- Four of these hold the deck that carries a robot's upper body above its base plate.
- Base plate: 6 mm steel, top face at z = 0, with a 6.6 mm hole on the post's axis. An M6 screw from below reaches 10 mm into the space above.
- Deck: 6 mm aluminium, underside at z = 232, with a countersunk hole for M6. That screw reaches 10 mm below the deck.
- The posts stand 202 mm apart across and 136 mm fore and aft.
- The battery's side passes 11 mm from the axis of the rear two.
- Worst load: an 88 N push on the robot, 1,010 mm above the base plate, in any direction.
- Indoors, hidden under a shell. 100 a year.

The push tips the deck with 88 x 1.01 = 89 N m. Fore and aft, two pairs 136 mm apart share it, so each post sees about 330 N of pull or thrust. A push some 34 degrees off that line is the worst: it tips the deck both ways at once, and one corner post sees about 390 N. It also shears the deck sideways with 22 N per post.

That shear decides the diameter. With both ends held, a 16 mm bar sways 0.1 mm and a 12 mm bar 0.33 mm. At 16 mm there are still 3 mm to the battery. Bending is 22 x 116 = 2,550 N mm, under 7 MPa even at the tapped ends.

So it is a length of 16 mm 6061 bar, faced on the lathe to 232 mm. All four must match, or the deck rocks. Each end has an M6 thread in a hole 16 mm deep, which leaves 6 mm past the screw, and a 0.5 mm chamfer. Both ends are alike, so it can't be fitted the wrong way round.

The part in build123d (millimetres):

```python
"""Post."""

from build123d import *

LEAD_IN = 0.5
BASE_TOP = 318
BASE_WALL = 4
PLATE_Z = 70
PLATE_T = 6
FLOOR_Z = PLATE_Z + PLATE_T
POST_D = 16
DECK_Z = BASE_TOP - BASE_WALL
LOW = (Align.CENTER, Align.CENTER, Align.MIN)
POST_L, POST_THREAD = DECK_Z - PLATE_T - FLOOR_Z, 16

with BuildPart() as post:
    Cylinder(POST_D / 2, POST_L, align=LOW)
    chamfer(post.edges().filter_by(GeomType.CIRCLE), LEAD_IN)
    with Locations((0, 0, 0), (0, 0, POST_L)):
        Hole(6 / 2, POST_THREAD)

result = post.part
```
